- Carries the lowest slide of a needle positioner. Datum: middle of the deck's rear edge, X forward, Z up.
- Below: a 50.8 mm square foot centred at X 28.6. M3 screws enter 4.5 mm at X 49.6, Y ±21 and X 7.6, Y 21.
- Carriage: travel 12.7, roof at Z 8.5, channel 29.4 wide. Its balls run on 2 x 43 mm rods, axes at Y ±11.9, Z 2.85 and 5.65, from X 6.7.
- Nut: 8.5 across, at Y 4.5, moving from X 12.1 to 24.8 and stopped there.
- Screw bracket: up to X 6.35. Its 3 mm shoulder screws at X 2.85, Y ±9.5 reach Z -2.2, their M2.5 ends Z -7.2. Load 1.7 kN rearward at Y 4.5, Z 4 (estimated).
- Spring: 5 across, at Y -5, from a post at X 9 (2.5 mm shank, shoulder at Z 2.5) to one moving to X 46.7.
- Stop pin: 3 mm, at X 35, Y 4.5.
- At most 120 g; 500 a year.

This block is rail, drive housing and end stop in one. Milled from aluminium 6061-T6 it weighs about 107 g; steel would be near 310 g. The balls run on the separate rods.

The rail is 25.4 mm wide and 8 mm high, 0.5 mm under the carriage's roof. Each flank has a groove 4.8 mm wide and 1.8 mm deep for two rods, open at the rear.

The nut's pocket is 9 mm wide, and its far end at X 29.05 stops the nut. That leaves 1.9 mm of metal beside the rod groove. The spring's slot lies 2 mm away on the other side. It is open at the rear, so the loop can be drawn over its post before the bracket closes it.

The rail starts 0.1 mm clear of the bracket, so the two reamed holes alone place it. The load comes at Y 4.5, so the hole at Y 9.5 takes 1250 N of it on 3 × 2 mm, about 210 MPa; 6061-T6 yields at about 275 MPa. The 1.35 mm of metal behind that hole is sheared at its sides and floor, 9.5 mm² in all, at about 130 MPa, against a shear strength of about 205 MPa.

The plate is 11.5 mm thick, which leaves 2 mm under the drillings for the bracket's screws.

CAD program (CadQuery, mm):

```python
"""Rail plate. Origin under the plate's middle; the datum on the deck's rear edge lies at X -28.575, Z 11.5."""

import math
import cadquery as cq

IN = 25.4
LEAD_D, LEAD = 4.76, IN / 100  # drive screws, 3/16-100 UNS
PITCH = {2: 0.4, 2.5: 0.45, 3: 0.5, 4: 0.7, 5: 0.8, 6: 0.75, 8: 0.75, LEAD_D: LEAD}
TAP_DRILL = {2: 1.6, 2.5: 2.05, 3: 2.5, 4: 3.3, 5: 4.2, 6: 5.25, 8: 7.25, LEAD_D: 4.5}
BASE_THREAD = 3
BRACKET_THREAD = 2.5
DRILL_POINT = 140
PIN_PRESS = 0.02
EDGE = 0.2  # broken edges
BASE_W = 2 * IN
BASE_SCREW_AT = 21  # from the plate's middle, both ways; the screws come from below, in three corners
BASE_TAP_L = 5.5
RAIL_H = 8
ROOF_H = 8.5
TRACK_H = ROOF_H / 2
ROD_D, ROD_SPACING = 2, 2.8
GROOVE_W, GROOVE_DEPTH = ROD_D + ROD_SPACING, 1.8
ROD_PLAY = 0.5
RUN_OUT_R = 5
END_PLATE_T = 0.5
TRAVEL = IN / 2
RAIL_W = 1 * IN
PLATE_L, PLATE_H = 2.25 * IN, 11.5
SCREW_SIDE = 4.5
POST_AT = 34  # the carriage's spring post, at the rear of its travel
NUT_D = 8.5
NUT_FLAT = 1
NUT_POCKET_W = 9
STOP_AT = 35
STOP_D = 3
SPRING_SIDE = -5
ANCHOR_AT = 9
SPRING_SLOT_W, SPRING_FLOOR, POST_ROOM = 6, 2.5, 2.2  # the slot ends that far beyond a post's axis
POST_SHANK_D = 2.5
SEAT_DEPTH = 4
THRUST_AT = TRAVEL / 2  # the bracket's inner face
BRACKET_GAP = 0.1  # to the rail, so that the two fitted screws alone place the bracket
BRACKET_L, BRACKET_SCREW_SPACING = 7, 19
SHOULDER_D = 3
SHOULDER_SEAT_L, BRACKET_TAP_L = 2.8, 8  # the shoulder stops short of the seat's floor, so the head clamps
COLLAR_H = 1.5
THRUST_T = 1
SADDLE_L = PLATE_L - TRAVEL - 2 * END_PLATE_T
LONG_ROD = SADDLE_L - ROD_PLAY
RAIL_AT = THRUST_AT + BRACKET_GAP
NUT_AT = THRUST_AT + THRUST_T + COLLAR_H + NUT_D / 2 - NUT_FLAT  # at the rear of its travel, where its flat meets the drive screw's collar
BRACKET_AT = THRUST_AT - BRACKET_L / 2
SLOT_INSET = SPRING_SLOT_W / 2 - POST_ROOM
SPRING_SLOT_ENDS = (RAIL_AT, POST_AT + TRAVEL - SLOT_INSET)  # centres of the round ends
NUT_POCKET_ENDS = (RAIL_AT, NUT_AT + TRAVEL - (NUT_POCKET_W - NUT_D) / 2)  # its far end stops the nut
BASE_SCREWS = [(x * BASE_SCREW_AT, y * BASE_SCREW_AT) for x, y in ((1, -1), (1, 1), (-1, 1))]
X_RAIL = (-PLATE_L / 2, 0, PLATE_H)


def tap_drill_depth(d, depth):
    return depth + 2 * PITCH[d]


def tapped(d, depth):
    """A blind thread and its tap drill's hole, down from the origin."""
    drill_r = TAP_DRILL[d] / 2
    drill_depth = tap_drill_depth(d, depth)
    point = drill_r / math.tan(math.radians(DRILL_POINT / 2))
    return (
        cq.Workplane("XZ")
        .polyline([
            (0, 0),
            (d / 2, 0),
            (d / 2, -depth),
            (drill_r, -depth),
            (drill_r, -drill_depth),
            (0, -drill_depth - point),
        ])
        .close()
        .revolve(360, (0, 0, 0), (0, 1, 0))
    )


def seat(d, depth):
    """A flat-bottomed bore with a lead-in, down from the origin."""
    return (
        cq.Workplane("XZ")
        .polyline([(0, 0), (d / 2 + EDGE, 0), (d / 2, -EDGE), (d / 2, -depth), (0, -depth)])
        .close()
        .revolve(360, (0, 0, 0), (0, 1, 0))
    )


def rail(width, start, end, rod_length):
    """The inner bar of a slide. Each flank has a groove for two rods."""
    groove_l = rod_length + ROD_PLAY
    grooves = (
        cq.Workplane("XY", origin=(start + groove_l / 2, 0, TRACK_H))
        .rarray(1, width + 2 * (RUN_OUT_R - GROOVE_DEPTH), 1, 2)
        .slot2D(groove_l + 2 * RUN_OUT_R, 2 * RUN_OUT_R)
        .extrude(GROOVE_W / 2, both=True)
    )
    return (
        cq.Workplane("XY", origin=(start, 0, 0))
        .box(end - start, width, RAIL_H, centered=(False, True, False))
        .cut(grooves)
    )


def pocket(ends, side, width, floor):
    """A round-ended slot along the rail, from its floor to the rail's top."""
    return (
        cq.Workplane("XY", origin=(sum(ends) / 2, side, floor))
        .slot2D(ends[1] - ends[0] + width, width)
        .extrude(RAIL_H - floor)
    )


def rail_pockets():
    """What is cut into rail and deck for nut, spring, stop pin and bracket"""
    cuts = (
        pocket(NUT_POCKET_ENDS, SCREW_SIDE, NUT_POCKET_W, 0)
        .union(pocket(SPRING_SLOT_ENDS, SPRING_SIDE, SPRING_SLOT_W, SPRING_FLOOR))
        .union(seat(STOP_D - PIN_PRESS, SEAT_DEPTH).translate((STOP_AT, SCREW_SIDE, RAIL_H)))
        .union(seat(POST_SHANK_D, SEAT_DEPTH).translate((ANCHOR_AT, SPRING_SIDE, SPRING_FLOOR)))
    )
    bracket_hole = seat(SHOULDER_D, SHOULDER_SEAT_L).union(tapped(BRACKET_THREAD, BRACKET_TAP_L))
    for y in (-BRACKET_SCREW_SPACING / 2, BRACKET_SCREW_SPACING / 2):
        cuts = cuts.union(bracket_hole.translate((BRACKET_AT, y, 0)))
    return cuts


plate = (
    cq.Workplane("XY")
    .box(PLATE_L, BASE_W, PLATE_H, centered=(True, True, False))
    .edges("|Z")
    .chamfer(EDGE)
    .faces("<Z")
    .edges()
    .chamfer(EDGE)
    .union(rail(RAIL_W, RAIL_AT, PLATE_L, LONG_ROD).translate(X_RAIL))
    .cut(rail_pockets().translate(X_RAIL))
)
base_hole = tapped(BASE_THREAD, BASE_TAP_L).rotate((0, 0, 0), (1, 0, 0), 180)
for x, y in BASE_SCREWS:
    plate = plate.cut(base_hole.translate((x, y, 0)))

result = plate
```
